This arm carries one motor of a folding drone and swings 120° about a vertical hinge. Datum: the rotor axis, with u outward, v toward the side that meets the hull when folded, and z up from the arm's underside.

- Hinge at u −79.4, v 2.8. The body's lug lies 0.2 mm below the arm. The arm holds a face cam (5.8 mm, keys 7.1 x 1.6, 2.8 high) and, above it, an M2 insert, 3 x 3 mm.
- Stops: flank v −2 when open, v 8.9 when folded.
- Motor: 14 mm base at z 5.8, three M1.6 on a 10 mm circle, the first at u 5, a 2.1 mm lead hole at u −5.2, a 6.2 mm bearing flange below.
- A leg closes the motor end from below, centred at u 5.8; a cover closes the wire way.
- Five 0.7 mm leads must cross above the hinge, under a roof that falls outward from z 10 to 9.

Loads: 1.3 N rotor lift; 5 N up, or 5 N inward 36 mm down, at the foot. 0 to 40 °C; 100,000 a year.

The arm must be light, stiff and hollow for five leads, so I mould it in ABS as a channel open below, with 1.1 mm walls. It is 10.9 mm wide, set by the two stop flanks. Its top slopes from 10.8 to 8.3 mm and ramps down at the root to pass under the roof.

The leads climb through a trench in the root and over the 7.3 mm high knuckle, so folding only bends them. The trench leaves two webs, about 4.3 mm wide together. A 5 N landing puts about 390 N mm there, roughly 10 MPa, which ABS carries. Beside the root's pockets it is about 410 N mm; the two 1.1 mm flank walls alone, 7.3 mm high, would carry that at 21 MPa, about half of ABS's yield.

The knuckle takes cam and insert from below. The cam's seat is 0.04 mm tight, with a wider room for the turning lobes.

The motor sits in a 2.3 mm deep well on a 1.2 mm floor, over a room for its screws and leads. Left solid, the corner between that room, the channel's end and the inner flank would be about 4.3 mm thick and 8 mm high, so it would sink and slow the moulding. A pocket from below cores it to 1.1 mm walls, with up to 3 mm where they meet. The root's two corners, between the insert, the trench and either flank, would be about 4.5 mm thick, so each has a pocket from below too, 1.1 mm clear of the cam's room. Those can't reach the 4.1 mm between insert and trench, which lies behind the cam's keyway; a notch in the trench's end cores it from above. That leaves 2.6 to 3.4 mm round the insert. Every opening faces up or down, so a two-plate tool makes it without slides.

The model, in CadQuery:

```python
"""Front right arm. x is u, from the rotor's axis, and z is up from the underside. It is drawn with v along y and mirrored at the end, so that v runs toward -y in the result."""

import math
import cadquery as cq

WALL = 1.1
DRAFT = 1.0
PIN_DRAFT = 0.6
SHUT_OFF = 3
SMALL_PILOT, SMALL_BOSS = 1.1, 3.2  # thread-forming screws of covers and modules
M16_CLEAR = 1.8  # ISO 7045 M1.6, put in with thread lock
LENGTH, OFFSET, POD, KNUCKLE_D, KNUCKLE_H, SEAM = 79.4, 2.8, 8.1, 9.4, 7.3, 21
ARM_OUT, ARM_IN, ARM_EAVE, ARM_RIDGE, ARM_EDGE = -2, 8.9, 8.3, 10.8, 0.7
ARM_MID = (ARM_OUT + ARM_IN) / 2
ROOT_RAMP, ROOT_SKEW, ROOT_SLOPE, POD_SLOPE = -59.5, -38, 36, 23
POD_D, POD_WELL_D, POD_WELL, SEAT = 18.1, 15.2, 2.3, 1.2
CHANNEL, WIRE_SLOT = (-67.4, -9.6), (-70.4, 1.6, 5.6)  # the slot leads on from the channel into the root
COVER_SCREWS, CUP_H = [(-27, ARM_MID), (-56, ARM_MID)], 2.4
WINDOW_Z = (2.4, 7.0)
ROOT_TRENCH, ROOT_STEP = [(-73.8, 6.8, 0.3), (-73.8, 0.6, 0.3), (-70.1, 0.6, 0.3), (-65.4, 6.8, 0.3)], -73
LEG_U = 5.8
LEG_TOP = (8.4, 11, 3.2)
LEG_SHOULDER = 3
POD_ROOM = POD_D - 2 * WALL - 0.1
CAM_D = 5.8
CAM_KEYS = (7.1, 1.6)
CAM_H = 1.9
CAM_PRESS = 0.04
CAM_SLIDE_PLAY = 0.2
CAM_LIFT = 0.6
CAM_REST = 0.3
LOBE_H = CAM_LIFT + CAM_REST
CAM_SEAT = CAM_H + LOBE_H + CAM_REST
HINGE_GAP = 0.2
INSERT_D, INSERT_L = 3, 3  # heat-set insert M2 x 3
TUBE_D = 6.6
BOLT_R = 5
LEAD_HOLE = 2.1
MOTOR_BOLTS = [(BOLT_R * math.cos(math.radians(a)), BOLT_R * math.sin(math.radians(a))) for a in (0, 120, 240)]

CENTRE = [(0, 0)]
FLAT = cq.Plane.named("XY")
ALONG_X = cq.Plane.named("YZ")  # sketches in (y, z), heights in x
AHEAD = cq.Plane.named("XZ")  # sketches in (x, z), heights in -y


def slope(degrees):
    return math.tan(math.radians(degrees))


def oblong(x0, x1, y0, y1, radius=0):
    return [(x0, y0, radius), (x1, y0, radius), (x1, y1, radius), (x0, y1, radius)]


def centred(length, width, radius=0, x=0, y=0):
    return oblong(x - length / 2, x + length / 2, y - width / 2, y + width / 2, radius)


def outline(points, inset=0.0):
    """A wire through the corners (x, y) or (x, y, radius), moved inward by inset."""
    if sum(a[0] * b[1] - a[1] * b[0] for a, b in zip(points, [*points[1:], points[0]])) < 0:
        points = points[::-1]
    corners = []
    for k, p in enumerate(points):
        here = cq.Vector(*p[:2])
        come = (here - cq.Vector(*points[k - 1][:2])).normalized()
        go = (cq.Vector(*points[(k + 1) % len(points)][:2]) - here).normalized()
        left = cq.Vector(-come.y - go.y, come.x + go.x) * (1 / (1 + come.dot(go)))
        turn = math.atan2(come.cross(go).z, come.dot(go))
        radius = max(p[2] - math.copysign(1, turn) * inset, 0.2) if len(p) > 2 and p[2] else 0
        here, reach = here + left * inset, radius * abs(math.tan(turn / 2))
        middle = here + left.normalized() * math.copysign(radius / math.cos(turn / 2) - radius, turn)
        corners.append((here - come * reach, middle, here + go * reach) if radius else (here,))
    edges = []
    for corner, following in zip(corners, [*corners[1:], corners[0]]):
        if len(corner) > 1:
            edges.append(cq.Edge.makeThreePointArc(*corner))
        edges.append(cq.Edge.makeLine(corner[-1], following[0]))
    return cq.Wire.assembleEdges(edges)


def pad(points, z0, z1, inset=0.0, draft=DRAFT, on=FLAT):
    """Extrudes an outline from z0 to z1, narrowing by the draft on the way."""
    base = outline(points, inset).moved(on.location * cq.Location((0, 0, z0)))
    if not draft:
        return cq.Workplane(obj=cq.Solid.extrudeLinear(base, [], on.zDir * (z1 - z0)))
    end = outline(points, inset + abs(z1 - z0) * slope(draft)).moved(on.location * cq.Location((0, 0, z1)))
    return cq.Workplane(obj=cq.Solid.makeLoft([base, end], True))


def pocket(points, z0, z1, inset=0.0, draft=DRAFT, on=FLAT):
    """The tool for an outline from its floor at z0 to z1, widening by the draft on the way."""
    return pad(points, z0, z1, inset, -draft, on)


def bosses(spots, d, z0, z1, draft=PIN_DRAFT, on=FLAT):
    """Round posts from z0 to z1, d across at z1 and wider by the draft at z0."""
    height = abs(z1 - z0)
    up = on.zDir * (1 if z1 > z0 else -1)
    posts = []
    for x, y in spots:
        foot = on.toWorldCoords((x, y, z0))
        if draft:
            posts.append(cq.Solid.makeCone(d / 2 + height * slope(draft), d / 2, height, foot, up))
        else:
            posts.append(cq.Solid.makeCylinder(d / 2, height, foot, up))
    return cq.Workplane("XY").newObject(posts)


def holes(spots, d, z0, z1, draft=0, on=FLAT):
    """The tools for round holes from the mouth at z0 to the floor at z1."""
    return bosses(spots, d, z0, z1, draft, on)


def cam_way(play, z0, z1, draft, on):
    """A bore with two keyways, from its floor at z0 to z1."""
    bore = holes(CENTRE, CAM_D + play, z1, z0, draft, on)
    return bore.union(pocket(centred(CAM_KEYS[0] + 0.2, CAM_KEYS[1] + play), z0, z1, draft=draft, on=on))


def arm_beam(inset, u0, u1):
    """The beam from u0 to u1, or the room inside it; its top slopes outward, and ramps down to the root and to the pod."""
    lean, low = slope(DRAFT), -2 * inset
    section = [
        (ARM_OUT + lean * low, low),
        (ARM_IN - lean * low, low),
        (ARM_IN - lean * ARM_RIDGE, ARM_RIDGE, ARM_EDGE),
        (ARM_OUT + lean * ARM_EAVE, ARM_EAVE, ARM_EDGE),
    ]
    skew = math.radians(ROOT_SKEW)
    root = cq.Plane(
        origin=(ROOT_RAMP, ARM_IN, 0),
        xDir=(math.cos(skew), math.sin(skew), 0),
        normal=(math.sin(skew), -math.cos(skew), 0),
    )
    root_ramp = [(-40, ARM_EAVE), (0, ARM_EAVE), (6 / slope(ROOT_SLOPE), ARM_EAVE + 6), (-40, ARM_EAVE + 6)]
    pod_ramp = [(CHANNEL[1], POD), (5, POD), (5, POD + 6), (CHANNEL[1] - 6 / slope(POD_SLOPE), POD + 6)]
    return (
        pad(section, u0, u1, inset, draft=0, on=ALONG_X)
        .cut(pad(root_ramp, -30, 30, -inset, draft=0, on=root))
        .cut(pad(pod_ramp, -15, 15, -inset, draft=0, on=AHEAD))
    )


POD_PORT = oblong(CHANNEL[1] - 1, -6, -0.6, 3.4)
ROOT_PORT = oblong(WIRE_SLOT[0], CHANNEL[0] + 1, *WIRE_SLOT[1:], 0.6)
# Pockets that core the thick corners, drawn at their floors: beside the pod, and on both sides of a front root, with a notch from the trench toward the insert
POD_CORE = [(-8.35, 4.7, 0.3), (-8.35, 7.65, 0.3), (-5.4, 7.65, 0.3)]
ROOT_CORES = [[(-75.1, -0.8, 0.3), (-75.1, 0.7, 0.3), (-77.2, -0.8, 0.3)], [(-75.1, 6.9, 0.3), (-75.1, 4.9, 0.3), (-77.2, 6.4, 0.3)]]
ROOT_NOTCH = oblong(-75.3, ROOT_STEP, 2, 3.6, 0.3)

root, seat = -LENGTH, POD - POD_WELL

end = [(root + 12.5, ARM_IN + 1.1), (root, ARM_IN - 1.7), (root, ARM_OUT - 1)]
arm = arm_beam(0, root - 1, 0).intersect(pad([(2, ARM_OUT - 1), (2, ARM_IN + 1.1), *end], 0, ARM_RIDGE + 1))

seam = pad(oblong(-SEAM - 0.2, -SEAM + 0.2, -12, 12), 0, 12, draft=0).cut(arm_beam(0.15, -SEAM - 1, -SEAM + 1))
arm = arm.cut(seam)

# the leg's outline runs on up the pod as a shoulder; the root steps down under the wires
leg = centred(*LEG_TOP, LEG_U)
arm = (
    arm.union(bosses(CENTRE, POD_D - 2 * POD * slope(DRAFT), 0, POD, draft=DRAFT))
    .union(pad(leg, 0, LEG_SHOULDER - 0.8))
    .union(pad(leg, LEG_SHOULDER - 0.8, LEG_SHOULDER, inset=(LEG_SHOULDER - 0.8) * slope(DRAFT), draft=60))
    .cut(pocket(oblong(root - 6, ROOT_STEP, -12, 12), KNUCKLE_H, ARM_RIDGE, draft=30))
    .union(bosses([(root, OFFSET)], KNUCKLE_D - 2 * KNUCKLE_H * slope(DRAFT), 0, KNUCKLE_H, draft=DRAFT))
)

# Wire channel with the bosses of its cover
channel = (
    arm_beam(WALL, CHANNEL[0] - 1, CHANNEL[1] + 1)
    .intersect(pad(oblong(*CHANNEL, -12, 12), -0.5, 12))
    .cut(bosses(COVER_SCREWS, SMALL_BOSS, 12, CUP_H))
)
arm = arm.cut(channel).cut(holes(COVER_SCREWS, SMALL_PILOT, CUP_H, CUP_H + 4.8))

# Pod: a well for the motor over a room for its screws and leads
arm = (
    arm.cut(holes(CENTRE, POD_WELL_D, POD, seat))
    .cut(holes(CENTRE, POD_ROOM, 0, seat - SEAT, draft=DRAFT))
    .cut(pocket(POD_PORT, seat - SEAT - 0.1, -1))
    .cut(pocket(POD_CORE, POD - WALL, -1))
    .cut(holes(CENTRE, TUBE_D, 0, seat))
    .cut(holes(MOTOR_BOLTS, M16_CLEAR, 0, seat))
    .cut(holes([(-BOLT_R - 0.4, 0)], LEAD_HOLE + 0.1, 0, seat))
)

# Root: a port from below leads the wires on from the channel
arm = arm.cut(pocket(ROOT_PORT, WINDOW_Z[1] - 0.5, -1))

# The upper cam is pushed in from below, after the threaded insert and under it, and in service the spring keeps it seated; the lobes turn in a wider room.
# On the hinge's axis, with z down: at the top of the body's lug
knuckle = cq.Plane(origin=(root, OFFSET, -HINGE_GAP), xDir=(1, 0, 0), normal=(0, 0, -1))
arm = (
    arm.cut(cam_way(-CAM_PRESS, -CAM_SEAT, 0, 0, knuckle))
    .cut(cam_way(CAM_SLIDE_PLAY, CAM_H - CAM_SEAT, 0, PIN_DRAFT, knuckle))
    .cut(holes(CENTRE, INSERT_D, 0, -CAM_SEAT - INSERT_L, on=knuckle))
    .cut(holes(CENTRE, INSERT_D - 0.6, 0, -CAM_SEAT - INSERT_L - 0.5, on=knuckle))
)

# The wires of a front arm rise through it, and cross the hinge over its axis, where folding only bends them.
arm = arm.cut(pocket(ROOT_TRENCH, WINDOW_Z[0], ARM_RIDGE + 1, draft=SHUT_OFF))
for core in ROOT_CORES:
    arm = arm.cut(pocket(core, KNUCKLE_H - WALL, -1))
arm = arm.cut(pocket(ROOT_NOTCH, CAM_SEAT - HINGE_GAP + WALL, ARM_RIDGE))  # its floor stays a wall above the cam's seat

result = arm.mirror("XZ")
```
